Battery and action camera ride on the roof of a small quadcopter. Design that roof.

- Datum: centre of the craft, x right, y forward.
- It rests on eight 4.5 mm posts at x ±14.5, y 85.5, 26, -26 and -71.8. Each takes an M3 screw from above with a 5.7 mm head.
- Battery 75 x 35 x 35 mm, over the centre, held by a 20 mm strap.
- Together with a 150 g camera at the nose, the payload presses down with up to 37 N; take all of it midway between posts as the worst case.
- Propeller discs of 63.5 mm radius turn about (±87.5, ±65.9). Keep 4 mm away.
- The owner removes it often to reach the electronics.
- It sits high on the craft, so every gram counts.
- 5,000 a year, used outdoors.

With 37 N in the middle of the 52 mm centre bay, which keeps the least metal, the moment is 37 × 52 / 4 = 481 N mm. The windows leave about 13.4 mm of width there, so 1.5 mm sheet sees roughly 100 MPa. That is well inside 7075-T6, and lets the windows be large.

The deck is drilled and routed from sheet, then anodised. The two long centre windows pass the strap: near their outer edges they are over 30 mm long.

Between the posts the edge lies 16.4 mm from the centre line. A screw head reaches 14.5 + 2.85 = 17.35 mm, so the edge steps out to 17.8 mm at each post and every head bears fully. The propellers still clear it by more than 6 mm.

On the bare sheet the battery would lie on the heads of the four middle screws, which stand 1.65 mm proud and can dent or pierce its cells in a hard landing. So two firm rubber strips, 3 mm thick and 30 mm long, are glued across the deck after anodising, from y 12 to 22 and from -12 to -22. They hold the battery 1.35 mm clear of the heads, leave 24 mm between them for the strap and add about 2 g.

Inside corners are 1.1 mm or more in radius, for a 2 mm cutter. Four spare 3 mm holes take cable ties.

The part in CadQuery (millimetres):

```python
"""Top deck: the bare sheet, without the two rubber strips glued on under the battery."""

import cadquery as cq

PLATE_T = 1.5
M3_CLEAR = 3.2
SPARE_HOLE = 3  # for cable ties
CORNER = 1.1  # the least inside radius, for a 2 mm cutter
POST_X = 14.5
FRONT_Y, MIDDLE_Y, REAR_Y = 85.5, 26, -71.8
TOP_HALF_W, EAR_HALF_W = 16.4, 17.8
EAR_RAMP, EAR_BLEND = 1.6, 1.5
TOP_TAIL = [(7.9, -75, 2.5), (7.9, -84.2, 0.3), (13, -83, 1.5), (EAR_HALF_W, -72.5, 3)]
EAR_ENDS = (-68.8, -29, -23, 23, 31, 70)
TOP_NOSE = [(EAR_HALF_W, 88.2, 1.5), (15.8, 89.5, 2), (10.8, 90.3, 1.2), (9.3, 86.3, 3), (5.5, 83.9, 5)]
TOP_HOLES = [(POST_X, 75.3), (10.2, -79.3)]
TOP_SIDE_WINDOWS = [
    [(3, 56.3, 3), (10.4, 39.8, CORNER), (8.4, 59.5, 1.2), (11.9, 62.2, 1.2), (10.3, 67.4, 1.5), (3, 71, 2)],
    [(10.6, -20.3, CORNER), (11.7, 0.7, 100), (10.6, 21.7, CORNER), (1.6, 0.7, 3)],
    [(3, -63.5, CORNER), (9.9, -52.8, 4), (9.9, -39.7, CORNER), (3, -43.1, 7)],
]
TOP_MIDDLE_WINDOWS = [
    [(4.2, 32.3, 1.5), (6.2, 35, 1.5), (0, 48.4, CORNER)],
    [(0, 9.4, CORNER), (5.6, 22.8, 1.5), (0, 26.8, 1.5)],
    [(4.4, -26.1, 1.5), (6.4, -22.6, 1.5), (0, -7.8, CORNER)],
]


def mirrored(corners):
    return [(-x, y, r) for x, y, r in reversed(corners)]


def symmetric(half):
    return half + mirrored([c for c in half if c[0]])


def profile(corners):
    """A polygon with each corner rounded to its radius."""
    points = [(x, y) for x, y, _ in corners]
    sketch = cq.Sketch().polygon(points + points[:1])
    for x, y, radius in corners:
        if radius:
            sketch = sketch.reset().vertices(cq.selectors.NearestToPointSelector((x, y, 0))).fillet(radius)
    return sketch.reset()


def pair(x, y):
    return [(-x, y), (x, y)]


def four(x, y):
    return pair(x, -y) + pair(x, y)


FRONT_POSTS, MIDDLE_POSTS, REAR_POSTS = pair(POST_X, FRONT_Y), four(POST_X, MIDDLE_Y), pair(POST_X, REAR_Y)
POSTS = REAR_POSTS + MIDDLE_POSTS + FRONT_POSTS

flank = []
for start, end in zip(EAR_ENDS[::2], EAR_ENDS[1::2]):  # the edge steps in between the screw ears
    flank += [(x, y, EAR_BLEND) for x, y in ((EAR_HALF_W, start), (TOP_HALF_W, start + EAR_RAMP), (TOP_HALF_W, end - EAR_RAMP), (EAR_HALF_W, end))]
outline = profile(symmetric(TOP_TAIL + flank + TOP_NOSE))
windows = [profile(side) for window in TOP_SIDE_WINDOWS for side in (window, mirrored(window))]
windows += [profile(symmetric(half)) for half in TOP_MIDDLE_WINDOWS]

deck = cq.Workplane("XY").placeSketch(outline).extrude(PLATE_T)
deck = deck.cut(cq.Workplane("XY").placeSketch(*windows).extrude(PLATE_T))
deck = deck.pushPoints(POSTS).circle(M3_CLEAR / 2).cutBlind(PLATE_T)
deck = deck.pushPoints([p for hole in TOP_HOLES for p in pair(*hole)]).circle(SPARE_HOLE / 2).cutBlind(PLATE_T)

result = deck
```
